A suction pad hangs from a steel ball. This ring closes the socket over the ball, so the whole load of the pad passes through it.

Heights are from the top face of the pad's hub:
- The ball is 36 mm in diameter, centred 12 mm below that face. Its neck, 22 mm in diameter, points up to 14 mm above the face.
- The hub is 62 mm across, with an M45 x 1.5 internal thread, 12 mm deep.
- The neck must tilt 12° in every direction and turn freely.
- Load: 1,962 N upward from the ball, at every lift.
- It must not work loose, yet must come off for service. Nothing may stand out beyond the hub's side.
- Greased joint, indoor use.

Make 1,000 a year.

The tilt sets the bore. At 12° the neck's edge, level with the ring's top 17 mm above the ball's centre, reaches 11.25 + 3.61 = 14.86 mm from the axis. A 30 mm bore just clears it.

What remains of the ball's shoulder carries the load: the ring from 30 to 36 mm is about 310 mm², so 1,962 N gives 6.3 MPa. The seat has an 18.1 mm radius, for 0.1 mm of grease and play. C45, zinc-plated, suits the sliding contact.

The part is turned from bar, with thread and seat in one chucking so that they are concentric. The spigot goes 11 mm into the 12 mm thread, with a relief under the flange so that this seats flat. The flange is 5 mm thick and 62 mm across, like the hub. Two 4 mm holes take a pin spanner, so nothing projects, and threadlocker holds the thread.

The model, in CadQuery:

```python
"""Swivel cap."""

import cadquery as cq

M45 = (45, 1.5, 43.5)
HUB_D = 62
HUB_TOP = 45
BALL_Z = 33
SEAT_R = 18.1
SWIVEL_CAP_T, SWIVEL_CAP_BORE, SPIGOT_L, SPIGOT_RELIEF = 5, 30, 11, (42.6, 2.5)
SPANNER_R, SPANNER_D, SPANNER_DEPTH = 26.5, 4, 6  # the cap takes 60 N m and threadlocker

r, thread, (relief, width) = HUB_D / 2, M45[0] / 2, SPIGOT_RELIEF
bore = SWIVEL_CAP_BORE / 2

result = (
    cq.Workplane("XZ")
    .polyline([
        (bore, -SPIGOT_L), (thread - 1, -SPIGOT_L), (thread, 1 - SPIGOT_L), (thread, -width), (relief / 2, -width), (relief / 2, 0),
        (r, 0), (r, SWIVEL_CAP_T - 1), (r - 1, SWIVEL_CAP_T), (bore, SWIVEL_CAP_T),
    ])
    .close()
    .revolve(360, (0, 0, 0), (0, 1, 0))
    .cut(cq.Workplane("XY").sphere(SEAT_R).translate((0, 0, BALL_Z - HUB_TOP)))
    .faces(">Z")
    .workplane(origin=(0, 0, SWIVEL_CAP_T))
    .pushPoints([(-SPANNER_R, 0), (SPANNER_R, 0)])
    .hole(SPANNER_D, SPANNER_DEPTH)
)
```
